A child presses this button on a toy robot's chest to start a sound or a movement. Taking the inner face of the chest plate as datum, the plate is 1.8 mm thick and has an opening of 9.0 × 6.0 mm with 2.2 mm corners. Behind the opening, on the same axis, a tactile switch presents a 2.2 mm plunger 5.5 mm back; it clicks after 0.25 mm at 1.6 N. The switch's body and solder pads cover 4.8 × 3.2 mm, the long way along the opening, on a circuit board whose face lies 8.0 mm back. The button goes in from behind before the board closes the space, must not come out forwards, and should spare the switch when a child presses hard. 700,000 are needed a year.

At this number, with a visible face, I mould it in ABS. The cap is 8.6 × 5.6 mm, which leaves at least 0.2 mm a side in the opening. Two tabs on the long sides reach 0.6 mm behind the plate and hold it in.

The face stands 0.7 mm proud. A central stem ends 0.35 mm short of the plunger, so the click comes at 0.6 mm. Two feet, 6.3 mm apart, straddle the switch and land on the board at 0.7 mm, when the face is flush. But the switch's stroke ends at its click, 0.1 mm earlier, and squeezing the ABS stem by that much would take well over 100 N. So with a hard plunger, a straight, hard press bears on the switch alone, and the button doesn't spare it. I therefore ask the board's designer for a switch of the same size, height and click with a soft plunger, which yields at least 0.2 mm more under 10 N. With that switch the feet land halfway through this yield, and the board takes the rest.

The cap is hollow, with 1.2 mm side walls and a 1.6 mm face, to limit sink marks. A web ties the stem to both long walls. The feet stand on the end walls. At 1.3 mm thick they would reach 0.15 mm in over the hollow and hook on the mould's core. So they are 1.1 mm thick, and their inner faces start 3.15 mm from the middle, just clear of the hollow's edge at 3.1 mm. A shallow groove, 5 × 1.6 mm, marks the face.

CAD program (CadQuery, mm):

```python
"""Key. The chest plate's inner face lies at y = -25.2; the button's face looks toward -y, and the board lies toward +y."""

import cadquery as cq

WALL = 1.6
RIB = 1.2
DRAFT = 1
RIB_DRAFT = 0.5
KEY_SEAT_Y = -25.2
KEY_TOP_Y = -27.7
KEY_LENGTH, KEY_WIDTH, KEY_R, KEY_FLANGE, KEY_STEM = 8.6, 5.6, 2, 0.8, 2.2
KEY_GAP = 0.35
KEY_FOOT, KEY_STOP = (3.15, 4.25, -1.1, 1.1), 0.7  # a key's two feet start clear of the hollow, and land on the board after this way, if the switch's plunger yields so far
BOARD_Y = -17.2
TACT_HEIGHT = 2.5

BACK_Y = KEY_SEAT_Y + 1


def rounded_rect(length, width, r):
    return cq.Sketch().rect(length, width).vertices().fillet(r)


def toward_face(y):
    """A workplane at y that looks toward the button's face; its axes are x and z."""
    return cq.Workplane("XZ", origin=(0, y, 0))


def toward_board(y):
    """A workplane at y that looks toward the board; its axes are z and x."""
    return cq.Workplane("ZX", origin=(0, y, 0))


button = (
    toward_face(BACK_Y)
    .placeSketch(rounded_rect(KEY_LENGTH, KEY_WIDTH, KEY_R))
    .extrude(BACK_Y - KEY_TOP_Y, taper=DRAFT)
    .faces("<Y")
    .edges()
    .fillet(0.7)
)

flange = (
    toward_face(BACK_Y)
    .placeSketch(rounded_rect(4.4, KEY_WIDTH + 2 * KEY_FLANGE, 0.5))
    .extrude(BACK_Y - KEY_SEAT_Y)
)

hollow = (
    toward_face(BACK_Y)
    .placeSketch(rounded_rect(KEY_LENGTH - 2 * RIB, KEY_WIDTH - 2 * RIB, KEY_R - RIB))
    .extrude(BACK_Y - (KEY_TOP_Y + WALL), taper=DRAFT)
    .faces("<Y")
    .edges()
    .fillet(0.4)
)

rib = toward_face(BACK_Y).rect(KEY_STEM, KEY_WIDTH - 2).extrude(BACK_Y - (KEY_TOP_Y + 1))

stem = (
    toward_board(BACK_Y)
    .circle(KEY_STEM / 2)
    .extrude(BOARD_Y - TACT_HEIGHT - KEY_GAP - BACK_Y, taper=DRAFT)
)

x0, x1, z0, z1 = KEY_FOOT
feet = (
    toward_board(BACK_Y)
    .pushPoints([(0, (x0 + x1) / 2), (0, -(x0 + x1) / 2)])
    .rect(z1 - z0, x1 - x0)
    .extrude(BOARD_Y - KEY_STOP - BACK_Y, taper=RIB_DRAFT)
)

groove = toward_board(KEY_TOP_Y).slot2D(3.4 + 1.6, 1.6, 90).extrude(0.3)

result = (
    button.union(flange)
    .cut(hollow)
    .union(rib)
    .union(stem)
    .union(feet)
    .cut(groove)
)
```
